This part carries a scrubber's curved squeegee behind the brush, and lets it swing 5° each way and rise 22 mm.

Datum: the brush axis, at the collar's lower ledge. x points to the tail.
- It turns and slides on a 104 mm collar and rests on a ledge of 124 mm diameter.
- An 8 mm fixed pin at (150, 0) limits the swing.
- A sprung 7 mm pin presses down at (125, 0) with up to 45 N.
- The squeegee bar has M8 threads at (80, ±216), its top 14 mm below the ledge. Brackets 3 mm thick lie on that top near the bar's ends, up to x = 34 and in to y = ±236. With its knobs slack, it must slide out toward the tail.
- Two small casters bolt on from below, level with the ledge, at (189, ±210), each with four M4 on 32 × 26 mm.
- A shroud, 281 mm across with its skirt, lies 2 mm below the ledge. A 14 mm hose nipple stands at (−81, −22). The suction nozzle needs x > 180 within y = ±60.
- A snag can push one bar end, 260 mm off the centre line, with 350 N.

It works wet. Yearly need: 200.

One flat plate with two stepped tabs joins every point named. It is laser cut from 3 mm stainless 304, which needs no paint on its sliding edge, and each tab is joggled down 14 mm to the bar.

The hole for the collar is 104.8 mm, loose enough to slide and tilt a little. The ring round it is 74 mm in radius, so it passes the nipple. The step down begins 166 mm from the centre line, outside the shroud.

Each tab has an 8.5 mm slot that is open toward the tail, for the bar to slide out once its knobs are slack. The studs need 24 mm to leave the slots, and on that way the brackets on the bar pass the tabs' tips at the same height. So the tabs end at y = ±234, which clears the brackets by 2 mm. Tips at y = ±240 would hit them after 19 mm, and only knobs backed off by three turns would let the bar drop far enough to pass. A curved slot, 8.7 mm wide, takes the fixed pin. A snag of 350 N at 260 mm puts 607 N on that pin at 150 mm, or 607 / (8 × 3) = 25 MPa in the slot's end.

Two 60 mm openings flank a 40 mm rib, on which the sprung pin bears. The rear edge stops at x = 166 between the wings, ahead of the nozzle.

The part in build123d (millimetres):

```python
"""Yoke. The squeegee hangs in two slots that open to the rear, to slide out once its knobs are slack.
The origin is on the brush axis, 122 below the collar's ledge."""

import math
from build123d import *

DECK_X = -375
JOURNAL_D = 104
YOKE_Z = 122
YOKE_T = 3
SWING = 5
STOP_R = 150
ARC_X = -430
BAR_R = 255
BAR_TOP = 108
HANGER = 58
TRAILER_AT = (-186, 210)
TRAILER_BOLTS = [(x, y) for x in (-16, 16) for y in (-13, 13)]
SIDES = (-1, 1)
CUT = Mode.SUBTRACT


def sin(a):
    return math.sin(math.radians(a))


def cos(a):
    return math.cos(math.radians(a))


def both_ways(angles):
    return [s * a for a in angles for s in SIDES]


def mirrored(half):
    return [*half, *((x, -y) for x, y in half[::-1])]


def boss(d, z0, z1, at=((0, 0),), on=Plane.XY, mode=Mode.ADD):
    with BuildSketch(on.offset(z0)) as s:
        with Locations(*at):
            Circle(d / 2)
    extrude(s.sketch, z1 - z0, mode=mode)


def holes(d, at=((0, 0),), z0=-500, z1=500, on=Plane.XY):
    boss(d, z0, z1, at, on, CUT)


def pad(length, width, z0, z1, r=0, at=((0, 0),), on=Plane.XY, mode=Mode.ADD):
    """A block with upright corners of radius r; a slot if r is half its width."""
    with BuildSketch(on.offset(z0)) as s:
        with Locations(*at):
            if 2 * r == min(length, width):
                SlotOverall(max(length, width), 2 * r, rotation=90 * (width > length))
            elif r:
                RectangleRounded(length, width, r)
            else:
                Rectangle(length, width)
    extrude(s.sketch, z1 - z0, mode=mode)


def folded(t, r, width, *middle, on=Plane.XZ):
    """Sheet t thick along a middle line, with bends of inner radius r."""
    with BuildSketch(on) as s:
        with BuildLine():
            FilletPolyline(*middle, radius=r + t / 2)
        trace(line_width=t)
    extrude(s.sketch, width / 2, both=True)


def about(centre, spots, turn=0):
    return [(centre[0] + x * cos(turn) - y * sin(turn), centre[1] + x * sin(turn) + y * cos(turn)) for x, y in spots]


HANGER_BOLTS = [(BAR_R * cos(a), BAR_R * sin(a)) for a in both_ways([HANGER])]
YOKE_TAB, YOKE_JOGGLE = (50, 100, 234), (166, 187)  # a tab's front, back and tip, which passes the brackets on the bar; where it steps down to the bar
YOKE_HALF = [(14, 60), (YOKE_TAB[0], 150), (120, 150), (160, 234), (214, 234), (214, 186), (166, 140)]
YOKE_HANGERS = about((ARC_X - DECK_X, 0), HANGER_BOLTS)
YOKE_TRAILERS = [p for s in SIDES for p in about((TRAILER_AT[0] - DECK_X, s * TRAILER_AT[1]), TRAILER_BOLTS)]

(x0, x1, tip), high, low = YOKE_TAB, YOKE_Z + YOKE_T / 2, BAR_TOP + YOKE_T / 2
with BuildPart() as p:
    with BuildSketch(Plane.XY.offset(YOKE_Z)):
        Polygon(*mirrored(YOKE_HALF)[::-1], align=None)
        Circle(74)
        Circle(JOURNAL_D / 2 + 0.4, mode=CUT)
        SlotArc(CenterArc((0, 0), STOP_R, -SWING, 2 * SWING, mode=Mode.PRIVATE), 8.7, mode=CUT)
        with Locations((108, -50), (108, 50)):
            Circle(30, mode=CUT)
    extrude(amount=YOKE_T)
    for s in SIDES:
        way = [(YOKE_HALF[1][1], high), (YOKE_JOGGLE[0], high), (YOKE_JOGGLE[1], low), (tip, low)]
        folded(YOKE_T, YOKE_T, x1 - x0, *((s * y, z) for y, z in way), on=Plane.YZ.offset((x0 + x1) / 2))
    pad(48.5, 8.5, 0, YOKE_Z, 4.25, about((20, 0), YOKE_HANGERS), mode=CUT)
    holes(4.5, YOKE_TRAILERS)

result = p.part
```
